This disposable tray is the whole product. Its 96 flat-bottomed wells each take 350 µL of watery sample, bind protein and pass light vertically.

Datum: centre of the base plane, X lengthwise. Well axes start at X -49.5, Y 31.5 and repeat every 9 mm, 12 by 8. Carriers locate on a flange 127.76 x 85.48 mm, R3.18, 2.41 high and at least 1.27 wide; local interruptions may reach Z 6.85. Sealing tape lies at Z 14.35 ±0.25. Lids reach down to Z 7.9 round a body 122.5 to 124.5 x 80.5 to 82.3. A flat 111 x 75 support touches the wells' undersides, at Z 1 or higher. Trays stack on each other and on 124.5 x 82.3 tops without their windows touching.

Loads are 15 N across Y at mid-length and 20 N on the tape. Range -20 to 60 °C, mass up to 45 g, 5,000,000 a year.

Clarity, protein binding and five million a year point to injection-moulded medical polystyrene, drawn straight with no undercut.

A solid block of wells would pass 45 g, so 96 separate cups hang from a 1.3 mm deck, with walls of 0.7 to 0.8 mm. Bores taper from 7.0 to 6.2 mm over a depth of 11.4 mm and hold about 393 µL. Each mouth has its own 0.4 mm high rim for the tape.

The 1.1 mm floors sit at Z 1.9. The stacking ledge is at Z 1.11, so they clear the rims of the tray below by 0.39 mm. Lugs inside the flange leave 124.6 x 82.4 mm for the top below.

Grip bars 21 mm long and 6.7 mm high bring the squeeze nearer the deck, and eight ribs brace the skirt. The long-side rib feet step up to let the flat support in. The gate mark sits in a central dimple, clear of windows and rims.

The model, in build123d:

```python
"""Plate."""

from math import radians, sqrt, tan
from build123d import *

LENGTH, WIDTH, CORNER_R = 127.76, 85.48, 3.18
FLANGE_H = 2.41
PINCH_L, PINCH_H, PINCH_R = 21, 6.7, 0.6
PINCH_INSIDE_R = 2                  # haunch that spreads a grip
HEIGHT = 14.4                       # ANSI/SLAS 2, over the well rims
BODY_L, BODY_W, BODY_R = 124, 82, 1
DECK_Z = 14
KEY, SHELF_Z = 8.5, 6.3             # two cut corners along row H key a lid and show which way A1 lies
PANEL_W, PANEL_H, PANEL_DRAFT = 53, 13, 3   # writing field on the right wall, drafted for a matt etch that is not drawn
EDGE_R = 0.3                        # edges, inside corners and rib roots
WALL = 1.3                          # deck, skirt and flange
INSIDE_R = 0.6                      # corners inside the skirt
DRAFT = 1
SLOPE = tan(radians(DRAFT))
UNDER_DECK = DECK_Z - WALL
RECESS_H = FLANGE_H - WALL          # the deck of the plate below stops here
DIMPLE_D, DIMPLE_DEPTH = 3, 0.3     # sinks the gate mark between the four middle wells
COLUMNS, ROWS, PITCH = 12, 8, 9
MOUTH_D, FLOOR_D, WELL_DEPTH = 7, 6.2, 11.4
LEAD_IN, LEAD_IN_ANGLE = 0.5, 20    # guides a tip into the mouth
RIM_D, RIM_ROOT_D = 8.3, 8.4        # land for sealing tape
CUP_ROOT_D, CUP_FOOT_D = 8.3, 7.8
CUP_R, COLLAR_D = 0.25, 8.9         # blend under the deck
FLOOR_T = 1.1
FLOOR_R = 0.2                       # lets the well drain
FLOOR_Z = HEIGHT - WELL_DEPTH
CUP_Z = FLOOR_Z - FLOOR_T
RIB_AT, RIB_T, RIB_DRAFT = 3 * PITCH, 0.9, 0.5
SIDE_RIB_L, END_RIB_L = 5.6, 4      # from the middle of the wall, clear of the cups
SUPPORT_L, SUPPORT_W, SUPPORT_LEAD_IN = 111.5, 75.5, 30     # room for a 111 x 75 heat block or centrifuge support
SOCKET_X, SOCKET_Z = 56.5, 5.5
SOCKET_ROOT_D, SOCKET_FOOT_D, SOCKET_MOUTH_R = 4.2, 3, 1
SOCKET_WALL = 0.6
LUG_R, LUG_X = 6, 5 * PITCH
RECESS_L, RECESS_W, RECESS_R = 124.6, 82.4, 1.2     # between the lugs: takes the largest SBS top, 124.5 x 82.3
LUG_LEAD_IN = 5                     # degrees


def flange_form(inset):
    """Flange and pinch bars as a solid; inset by the wall, it is their hollow."""
    with BuildPart() as form:
        with BuildSketch():
            RectangleRounded(LENGTH - 2 * inset, WIDTH - 2 * inset, RECESS_R if inset else CORNER_R)
        extrude(amount=FLANGE_H - inset, taper=DRAFT)
        with BuildSketch():
            Rectangle(PINCH_L - 2 * inset, WIDTH - 2 * inset)
        extrude(amount=PINCH_H - inset, taper=DRAFT)
        for level, radius in ((-1, PINCH_INSIDE_R if inset else PINCH_R), (0, PINCH_R)):
            bar_ends = form.edges().filter_by(Axis.Y).filter_by_position(Axis.X, -PINCH_L, PINCH_L)
            fillet(bar_ends.group_by(Axis.Z)[level], radius)
        fillet(form.edges().filter_by(Axis.X).group_by(Axis.Z)[-1], EDGE_R)
    return form.part


def frame_form(inset=0):
    """Body on its flange as a solid; inset by the wall, it is their hollow."""
    with BuildPart() as form:
        with BuildSketch():
            RectangleRounded(BODY_L - 2 * inset, BODY_W - 2 * inset, INSIDE_R if inset else BODY_R)
        extrude(amount=DECK_Z - inset, taper=DRAFT)

        # Cut corners, each ending on a shelf
        shelf = Plane.XY.offset(SHELF_Z - inset)
        key_side = KEY * sqrt(2) + 2 * inset
        with BuildSketch(shelf):
            with Locations((-BODY_L / 2, -BODY_W / 2), (BODY_L / 2, -BODY_W / 2)):
                Rectangle(key_side, key_side, rotation=45)
        extrude(amount=DECK_Z, mode=Mode.SUBTRACT)
        key_faces = form.faces().filter_by(Plane.XY, reverse=True).group_by(Axis.Z)[-1]
        draft(key_faces, shelf, DRAFT)
        fillet(form.edges().group_by(Axis.Z)[-1], EDGE_R)

        # Writing field: it leans more than the wall, and runs out into it under the deck's edge
        top = PANEL_H - inset
        with BuildSketch(Plane.XY.offset(top)):
            Rectangle(BODY_L / 2 - inset - top * SLOPE, PANEL_W - 2 * inset, align=(Align.MIN, Align.CENTER))
        extrude(amount=-top, taper=-PANEL_DRAFT)

        add(flange_form(inset))
        fillet(form.edges(Select.NEW), EDGE_R)
    return form.part


with BuildPart() as cup:
    with BuildSketch(Plane.XZ) as section:
        Polygon((0, CUP_Z), (CUP_FOOT_D / 2, CUP_Z), (CUP_ROOT_D / 2, UNDER_DECK),
                (COLLAR_D / 2, UNDER_DECK), (COLLAR_D / 2, DECK_Z),
                (RIM_ROOT_D / 2, DECK_Z), (RIM_D / 2, HEIGHT), (0, HEIGHT), align=None)
        fillet(section.vertices().sort_by_distance((CUP_ROOT_D / 2, UNDER_DECK))[0], CUP_R)
    revolve(axis=Axis.Z)

with BuildPart() as bore:
    with BuildSketch(Plane.XZ) as section:
        Polygon((0, FLOOR_Z), (FLOOR_D / 2, FLOOR_Z), (MOUTH_D / 2, HEIGHT - LEAD_IN),
                (MOUTH_D / 2 + LEAD_IN * tan(radians(LEAD_IN_ANGLE)), HEIGHT), (0, HEIGHT), align=None)
        fillet(section.vertices().group_by(Axis.Y)[0].sort_by(Axis.X)[-1], FLOOR_R)
    revolve(axis=Axis.Z)

with BuildPart() as plate:
    add(frame_form())
    add(frame_form(WALL), mode=Mode.SUBTRACT)

    # Ribs, from the deck down to the flange's ledge; their feet step up where a support goes in
    with BuildSketch(Plane.XY.offset(UNDER_DECK + EDGE_R)):
        with GridLocations(2 * RIB_AT, BODY_W - WALL - SIDE_RIB_L, 2, 2):
            SlotOverall(SIDE_RIB_L, RIB_T, rotation=90)
        with GridLocations(BODY_L - WALL - END_RIB_L, 2 * RIB_AT, 2, 2):
            SlotOverall(END_RIB_L, RIB_T)
    extrude(amount=RECESS_H - UNDER_DECK - EDGE_R, taper=RIB_DRAFT)
    roots = plate.edges(Select.NEW).filter_by(lambda edge: edge.center().Z > FLANGE_H)
    fillet(roots, EDGE_R)
    with BuildSketch(Plane.XY.offset(CUP_Z)):
        Rectangle(SUPPORT_L, SUPPORT_W)
    extrude(amount=-CUP_Z, taper=-SUPPORT_LEAD_IN, mode=Mode.SUBTRACT)

    # Stacking lugs, hanging from the ledge
    with BuildSketch(Plane.XY.offset(RECESS_H)):
        with Locations([(x, side * (RECESS_W / 2 + LUG_R))
                        for x in (-LUG_X, -RIB_AT, RIB_AT, LUG_X) for side in (-1, 1)]):
            Circle(LUG_R)
        with GridLocations(RECESS_L + 2 * LUG_R, RIB_AT, 2, 3):
            Circle(LUG_R)
        Rectangle(LENGTH - WALL, WIDTH - WALL, mode=Mode.INTERSECT)
    extrude(amount=-RECESS_H, taper=LUG_LEAD_IN)

    # Sockets
    base = (Align.CENTER, Align.CENTER, Align.MIN)
    with Locations((-SOCKET_X, 0, SOCKET_Z), (SOCKET_X, -RIB_AT, SOCKET_Z), (SOCKET_X, RIB_AT, SOCKET_Z)):
        Cone(SOCKET_FOOT_D / 2, SOCKET_ROOT_D / 2, UNDER_DECK - SOCKET_Z, align=base)
        with Locations((0, 0, SOCKET_WALL)):
            Cone(SOCKET_FOOT_D / 2 - SOCKET_WALL, SOCKET_ROOT_D / 2 - SOCKET_WALL,
                 DECK_Z - SOCKET_Z - SOCKET_WALL, align=base, mode=Mode.SUBTRACT)
    fillet(plate.edges(Select.LAST).group_by(Axis.Z)[-1], SOCKET_MOUTH_R)

    # Gate dimple, with a swelling under it that keeps the wall
    for face_z, mode in ((UNDER_DECK, Mode.ADD), (DECK_Z, Mode.SUBTRACT)):
        with Locations((0, 0, face_z - DIMPLE_DEPTH)):
            Cone(DIMPLE_D / 2 - DIMPLE_DEPTH, DIMPLE_D / 2, DIMPLE_DEPTH, align=base, mode=mode)

    # Wells
    with GridLocations(PITCH, PITCH, COLUMNS, ROWS):
        add(cup.part)
        add(bore.part, mode=Mode.SUBTRACT)

result = plate.part
```
